Two thyristors on a circuit board feed the motor of a coil winder. They need a cooler that stands on the same board, inside a closed housing without a fan. Datum: the board's surface, midway between the thyristors, in the plane of their tabs' backs; x across, y away from the tabs, z off the board.

- Heat: the thyristors conduct in turn, 3.2 A continuously with a drop of about 1.2 V.
- The tabs may become 60 K warmer than the air around them.
- Tabs: insulated, 1.3 mm thick, 10 mm wide, at x = ±6.5, from z = 4 to 20, each with a 3.6 mm hole at z = 17.
- Board: 3.2 mm holes at x = ±11, y = 3. They must carry the cooler's weight, as the thyristors' legs may not.
- Room: x within ±20, y up to 17.
- Yearly need: 2,000.

The heat is 3.2 A x 1.2 V = 3.8 W, and still air has to take it. A length of aluminium comb profile gives the surface cheaply: it is sawn, drilled and tapped.

- **Surface:** six fins on a 32 mm wide web, 15 mm deep overall and 41 mm long, leave about 70 cm² free. At an assumed 10 W/m²K the rise is 3.8 / (10 x 0.007) = 54 K, to be tested. A plain bar of 32 x 6 mm would have less than half that surface. Black anodising helps it to radiate.
- **Web, 6 mm:** it spreads the heat from the two tabs, and leaves 1.5 mm of metal on each side of the M3 threads in its end, which hold the sink to the board.
- **Fins:** 1.5 mm thick with 4.6 mm gaps. A gap lies behind each tab's hole, where the M3 screw's tip comes out.

The model, in CadQuery:

```python
"""Heat sink. A length of comb profile that stands on the power board; the thyristors lie against y = 0."""

import cadquery as cq

SIDES = (-1, 1)
PITCH = {3: 0.5, 4: 0.7, 5: 0.8, 6: 1, 10: 1.5}  # ISO metric coarse
POST_THREAD = (3, 7.5)
SINK = (32, 15, 41)
SINK_WEB = 6
SINK_FINS = 6
SINK_FIN_T = 1.5
SINK_SCREWS = 22
TAB_HOLE_Z = 17
FIN_PITCH = (SINK[0] - SINK_FIN_T) / (SINK_FINS - 1)
THYRISTOR_X = (-6.5, 6.5)  # their screws come out between the fins
SINK_HOLES = [(side * SINK_SCREWS / 2, SINK_WEB / 2) for side in SIDES]
TAB_HOLES = [(x, TAB_HOLE_Z) for x in THYRISTOR_X]


def tapped(d, depth):
    """A blind tapped hole down from z = 0: the thread, three pitches of tap drill, and the drill's point."""
    core, floor = (d - PITCH[d]) / 2, depth + 3 * PITCH[d]
    return (
        cq.Workplane("XZ")
        .polyline([(0, 0), (d / 2, 0), (d / 2, -depth), (core, -depth), (core, -floor), (0, -floor - 0.6 * core)])
        .close()
        .revolve(360, (0, 0), (0, 1))
    )


fins = (
    cq.Workplane("XY")
    .rarray(FIN_PITCH, 1, SINK_FINS, 1)
    .box(SINK_FIN_T, SINK[1], SINK[2], centered=(True, False, False))
)
sink = (
    cq.Workplane("XY")
    .box(SINK[0], SINK_WEB, SINK[2], centered=(True, False, False))
    .union(fins)
    .edges("|Z")
    .fillet(0.6)
)

post_hole = tapped(*POST_THREAD).rotate((0, 0, 0), (0, 1, 0), 180)
for x, y in SINK_HOLES:
    sink = sink.cut(post_hole.translate((x, y, 0)))

sink = sink.cut(cq.Workplane("XZ").pushPoints(TAB_HOLES).circle(3 / 2).extrude(-(SINK_WEB + 1)))

result = sink
```
